The arm of a sample changer turns on a hub, and its cable passes up through the middle. This part joins the hub to its bearings.

Datum: the turning axis; z = 0 on the upper bearing's top face; mm.

- Two ball bearings, 20 bore × 7 wide, from z = 0 to −7 and −20 to −27.
- Aluminium turntable: bore 20, from z = 0 to 25. It rests on the upper inner ring.
- A wave washer, 0.6 high when fitted, presses up on the lower inner ring. It must be held from below, and the ring must be free to slide.
- A flat cable, 8 wide, lies loosely coiled inside and twists through 356°. It leaves through the gap under a part at z = 30.
- Load: 30 N down on the arm, 181 from the axis.
- 3,000 a year.

Bending is mild: 30 × 181 = 5,430 N mm on a 20 mm tube with a 14 mm bore, whose section modulus is 597 mm³, gives 9 MPa. The bore can therefore be generous for the cable.

The piece is turned from stainless 303 bar, with both bearing seats cut in one chucking so that they run true. They are 19.99 mm across, so the inner rings slide and the washer can preload them. Above the bearings the diameter grows to 20.04 mm for a press fit in the turntable.

A head, 23 mm across and 2 mm thick, sits on the turntable, so the preload does not hang on the press fit alone. It leaves 3 mm for the cable to turn out. The cable bends over the bore's upper edge and the head's rim, and sharp corners there could chafe it through as it twists, so both edges are rounded to a 1 mm radius. At the other end a groove, 19 mm across and 1.3 mm wide, takes a standard circlip under the washer. The washer presses this 1.2 mm clip onto the groove's lower side, so it is this side that sets the washer's height: it lies 1.8 mm below the bearing, which leaves the washer its 0.6 mm. With the groove's upper side 0.6 mm below the bearing instead, the washer would have 0.7 mm. Overall length is 58 mm.

The part in build123d (millimetres):

```python
"""Spindle. Its z = 60 (TOWER_TOP) is the brief's z = 0, the upper bearing's top face."""

from build123d import *

XZ = Plane.XZ
BEARING_Z = (33, 53)
BEARING_W = 7
TOWER_TOP = BEARING_Z[1] + BEARING_W
SPINDLE_D = 20
SPINDLE_BORE = 14
TABLE_TOP = 85


def outline(points, r=0, inset=0):
    with BuildSketch() as sketch:
        Polygon(*points, align=None)
        if inset:
            offset(amount=-inset, kind=Kind.INTERSECTION)
        if r:
            fillet(sketch.vertices(), r)
    return sketch.sketch


def spun(profile, mode=Mode.ADD):
    """Revolves (radius, z) points about z."""
    return revolve(XZ * outline(profile), Axis.Z, mode=mode)


SPINDLE_LOW, CIRCLIP_Z, CIRCLIP_GROOVE, SPINDLE_HEAD = 29, 31.2, (19, 1.3), (23, 2)  # DIN 471 groove; the clip lies on its lower side
SPINDLE_SLIP, SPINDLE_PRESS = SPINDLE_D - 0.01, SPINDLE_D + 0.04  # the inner rings slide, so that the wave washer preloads them

r, groove, press, head = SPINDLE_SLIP / 2, CIRCLIP_GROOVE[0] / 2, SPINDLE_PRESS / 2, SPINDLE_HEAD[0] / 2
top, land = TABLE_TOP + SPINDLE_HEAD[1], CIRCLIP_Z + CIRCLIP_GROOVE[1]
with BuildPart() as spindle:
    spun([(SPINDLE_BORE / 2, SPINDLE_LOW + 0.5), (SPINDLE_BORE / 2 + 0.5, SPINDLE_LOW), (r - 0.5, SPINDLE_LOW), (r, SPINDLE_LOW + 0.5), (r, CIRCLIP_Z), (groove, CIRCLIP_Z), (groove, land), (r, land),
          (r, TOWER_TOP), (press, TOWER_TOP + 2), (press, TABLE_TOP), (head, TABLE_TOP), (head, top), (SPINDLE_BORE / 2, top)])
    fillet(spindle.edges().filter_by(GeomType.CIRCLE).group_by(Axis.Z)[-1], 1)  # the cable bends over both edges

result = spindle.part
```
